Two gate discs in a vacuum valve move towards and away from each other, and must stay in line with a plate between them. Two pins do this, 84 mm apart; you design the pin.

From the middle plane, the centre plate reaches 5 mm to each side and holds the pin. The discs' inner faces are at 8 mm when shut and 6.2 mm when open. Each disc has a hole 6 mm deep for the pin, which can be bored up to 10 mm wide. One hole is blind; the other has a 3 mm vent at its end.

When the valve locks, each disc pushes sideways on each pin end with about 600 N. Discs and centre plate may be out of line by 0.1 mm at most. The discs are stainless, no lubricant is allowed, and trapped gas would spoil the vacuum.

The discs slide on the pin without grease, so it is phosphor bronze, turned from bar.

The middle is 8.03 mm, a press fit in an 8 mm hole. Both ends are 7.9 mm, which gives 0.05 mm of play all round in the discs. At 24 mm long, the pin reaches 12 mm to each side. It still enters a shut disc by 4 mm, and stays 0.2 mm clear of the hole's bottom when the discs close in.

The 600 N acts about 5 mm from the centre plate's face. With a section modulus of 47 mm³ that gives 3,000/47 = 64 MPa.

A 3 mm bore runs right through. It joins the blind hole to the vented one, so no gas is trapped behind the pin. Small chamfers lead the ends into the discs, and the step down from the press fit is tapered.

CAD program (OpenSCAD, mm):

```openscad
// Locating pin.

$fn = 96;

PRESS = 0.02;  // a press fit is this much and a thousandth of its size tight
RUN = 0.05;    // running play
DOWEL = 8;
DOWEL_L = 24;
DOWEL_VENT = 3;
TONGUE_T = 10;
DOWEL_R = (DOWEL + PRESS + DOWEL / 1000) / 2;

// [radius, height] up one end of the pin
DOWEL_END = [
    [DOWEL_R, TONGUE_T / 2 - 0.5],
    [DOWEL / 2 - RUN, TONGUE_T / 2],
    [DOWEL / 2 - RUN, DOWEL_L / 2 - 0.3],
    [DOWEL / 2 - RUN - 0.3, DOWEL_L / 2]
];
DOWEL_OUT = concat(
    [for (i = [len(DOWEL_END) - 1 : -1 : 0]) [DOWEL_END[i][0], -DOWEL_END[i][1]]],
    DOWEL_END
);
inside = [[DOWEL_VENT / 2, DOWEL_L / 2], [DOWEL_VENT / 2, -DOWEL_L / 2]];

module body() {
    rotate_extrude()
        polygon(concat(DOWEL_OUT, inside));
}

body();
```
